Behind the wire netting of a cabinet door hangs a cloth that hides the contents and lets air through. It comes off for washing.

- Two 3 mm rods, 1,559 mm apart between axes, hold it top and bottom. Each carries a folded pocket band with a 6.7 mm gap, whose free edges lie 19.85 mm from the rod's axis and take a 10 mm seam.
- The door's openings are 174 mm wide. Beside them, wooden strips 13.6 mm wide stand out from the door's back to 0.3 mm behind the rods' axes.
- The cloth must cover the openings and lap at least 10 mm behind the strips on each side.
- A folded tape binds each side edge of the cloth and laps 10 mm onto it.
- The shelves begin 7.6 mm behind the rods' axes.
- It should look gathered, in keeping with French provincial furniture.
- 60 a year.

Cotton breathes and washes; I take it preshrunk, because the rods fix its length. That length follows from the bands: 1,559 − 2 × 9.85 = 1,539.3 mm, with 10 mm sewn in at each end.

The gathers are even half-round flutes of 3.1 mm radius, set on a pleating board so that every curtain comes out alike. With cloth 0.5 thick they are 6.7 mm deep, which just fills the bands and stays clear of the shelves. Twenty-eight of them make 173.6 mm, so they hang between the strips, in the width of the openings.

A flat hem, 13 mm wide, continues from the rear of the flutes on each side. There it passes 2.5 mm behind the strips and closes the view from an angle. Half-round flutes take up π/2 times their width, so the flat cloth is 28 × π × 3.1 + 26 = 299 mm wide. The tapes bind its cut edges, so it needs nothing more for turning in.

The model, in CadQuery:

```python
"""Curtain. Preshrunk cotton, gathered between two flat hems.

z = 0 is its lower end, 9.85 mm above the lower rod's axis; y = 0 is the plane of the rods' axes, and y runs toward the shelves.
"""

import cadquery as cq

CLOTH, FOLDS, FOLD_R = 0.5, 28, 3.1
HEM = 13
FOLDS_W = 2 * FOLDS * FOLD_R
EYE_Z = (165, 1725)
EYE_D = 4
ROD_D = 3
ROD_Z = [z + s * (EYE_D - ROD_D) / 2 for z, s in zip(EYE_Z, (1, -1))]  # the curtain draws the rods toward each other
POCKET_R = FOLD_R + CLOTH / 2
POCKET_TAIL = 18
SEAM = 10
CURTAIN_END = POCKET_R - ROD_D / 2 + POCKET_TAIL - SEAM  # from the rod
CURTAIN_H = ROD_Z[1] - ROD_Z[0] - 2 * CURTAIN_END

# The gathers are set as even flutes about y = 0
folds = cq.Workplane("XY").moveTo(-FOLDS_W / 2 - HEM, FOLD_R + CLOTH / 2)
for s in (1, -1):  # out along one face of the cloth, back along the other
    y = FOLD_R + s * CLOTH / 2
    folds = folds.lineTo(-s * FOLDS_W / 2, y)
    for k in range(FOLDS):
        x = s * ((2 * k + 1) * FOLD_R - FOLDS_W / 2) + (-1) ** k * CLOTH / 2
        folds = folds.tangentArcPoint((x, 0), relative=False)
    folds = (
        folds.tangentArcPoint((s * FOLDS_W / 2, y), relative=False)
        .lineTo(s * (FOLDS_W / 2 + HEM), y)
        .lineTo(s * (FOLDS_W / 2 + HEM), FOLD_R - s * CLOTH / 2)
    )

result = folds.close().extrude(CURTAIN_H)
```
